This tyre runs on a toy truck through sand and over floors, with its axle 10.75 mm above the ground and the next axle as close as 25 mm. It is pressed on a plastic hub which, measured inwards from the wheel's outer face, has a head 11.4 mm across and 3.3 mm deep, then a 5.8 mm stem with a barb 6.1 mm across starting 7.1 mm deep; the back edge of the head may carry a moulding stub up to 0.5 mm high. Fixed parts of the truck come as near as 7.4 mm deep, a child may pull the tyre outwards with 90 N, and we use 1,200,000 a year.

Hard polyethylene wears well and is cheap to mould in many cavities. The axle height gives a 21.5 mm diameter, which leaves 3.5 mm between the closest pair. At 7 mm wide the tyre stays clear of the truck and just ahead of the hub's barb.

The 5.7 mm bore is 0.1 mm under the stem. At its front end a 1.4 mm web sits behind the hub's head; 90 N spread over that shoulder is about 1.3 MPa.

The pocket round the head is 12.4 mm across, so the hub's stub has room. A bead narrows its mouth to 11.8 mm and the visible gap to 0.2 mm all round. The bead is shallow enough to strip off the tool.

A solid tyre would sink and cool slowly, so I core it from behind and brace the tread with six 0.9 mm gussets. Sixty notches round the shoulder and four fine lines round the tread give it a tyre's look.

CAD program (CadQuery, mm):

```python
"""Tyre. Hard plastic. It is pressed on the hub's stem, and its web lies behind the hub's head."""

import cadquery as cq

VESTIGE = 0.5  # the most that a trimmed gate stands proud
TYRE_R = 10.75
TYRE_W = 7
SHOULDER_RIBS, RIB_R, TREAD_LINES, TREAD_PITCH, TREAD_Z = 60, 9.3, 4, 1.1, -3.7  # TREAD_Z: the crown, from the outer face
RIM_R = 5.7
RIM_T = 3.3
SEAT_R = 2.9
MOUTH_BEAD, BEAD_Z, ROOM_Z = 0.3, -0.8, -1.8  # behind a bead the tyre's pocket widens, clear of the hub's gate
GUSSETS, GUSSET_T = 6, 0.9  # in the tyre's hollow back
GRIP = 0.1  # of the tyre on the hub's stem, on the diameter


back, bore, pocket = -TYRE_W, SEAT_R - GRIP / 2, RIM_R + VESTIGE
mouth = pocket - MOUTH_BEAD
hollow = [(TYRE_R - 1.5, back - 1), (TYRE_R - 1.6, -1.5, 0.8), (mouth + 1.5, -1.5, 0.8), (mouth + 1.4, -RIM_T - 1.4, 0.8), (bore + 1.5, -RIM_T - 1.4, 0.5), (bore + 1.4, back - 1)]
outline = cq.Sketch().polygon([c[:2] for c in hollow + hollow[:1]])
for u, v, r in hollow[1:-1]:
    outline = outline.reset().vertices(cq.selectors.NearestToPointSelector((u, v, 0))).fillet(r)
outline.reset()

gusset = (
    cq.Workplane("YZ")
    .workplane(offset=bore)
    .polyline([(-GUSSET_T / 2, back + 0.5), (GUSSET_T / 2, back + 0.5), (GUSSET_T / 2 + 0.1, 0), (-GUSSET_T / 2 - 0.1, 0)])
    .close()
    .extrude(TYRE_R - bore)
)
gussets = cq.Workplane("XY").polarArray(0, 180 / GUSSETS, 360, GUSSETS).eachpoint(lambda loc: gusset.val().moved(loc))
core = cq.Workplane("XZ").placeSketch(outline).revolve(360, (0, 0, 0), (0, 1, 0)).cut(gussets)

tyre = (
    cq.Workplane("XZ")
    .moveTo(mouth, -0.4)
    .threePointArc((7.6, 0), (TYRE_R - 0.6, -0.8))
    .tangentArcPoint((TYRE_R - 0.05, -1.6), relative=False)
    .lineTo(TYRE_R, TREAD_Z)
    .lineTo(TYRE_R - 0.05, back + 1)
    .lineTo(TYRE_R - 0.5, back)
    .lineTo(bore, back)
    .lineTo(bore, -RIM_T - 0.4)
    .lineTo(bore + 0.4, -RIM_T)
    .lineTo(pocket, -RIM_T)
    .lineTo(pocket, ROOM_Z)
    .lineTo(mouth, BEAD_Z)
    .close()
    .revolve(360, (0, 0, 0), (0, 1, 0))
)
tread = (
    cq.Workplane("XZ")
    .center(TYRE_R + 0.1, TREAD_Z)
    .rarray(1, TREAD_PITCH, 1, TREAD_LINES)
    .circle(0.28)
    .revolve(360, (-TYRE_R - 0.1, 0, 0), (-TYRE_R - 0.1, 1, 0))
)
notch = (
    cq.Workplane("XZ")
    .polyline([(RIB_R, 0), (RIB_R, -0.55), (TYRE_R - 0.6, -1.05), (TYRE_R - 0.25, -1.5), (TYRE_R + 0.5, -1.5), (TYRE_R + 0.5, 0)])
    .close()
    .extrude(0.2, both=True)
)
notches = cq.Workplane("XY").polarArray(0, 0, 360, SHOULDER_RIBS).eachpoint(lambda loc: notch.val().moved(loc))

result = tyre.cut(tread).cut(core).cut(notches)
```
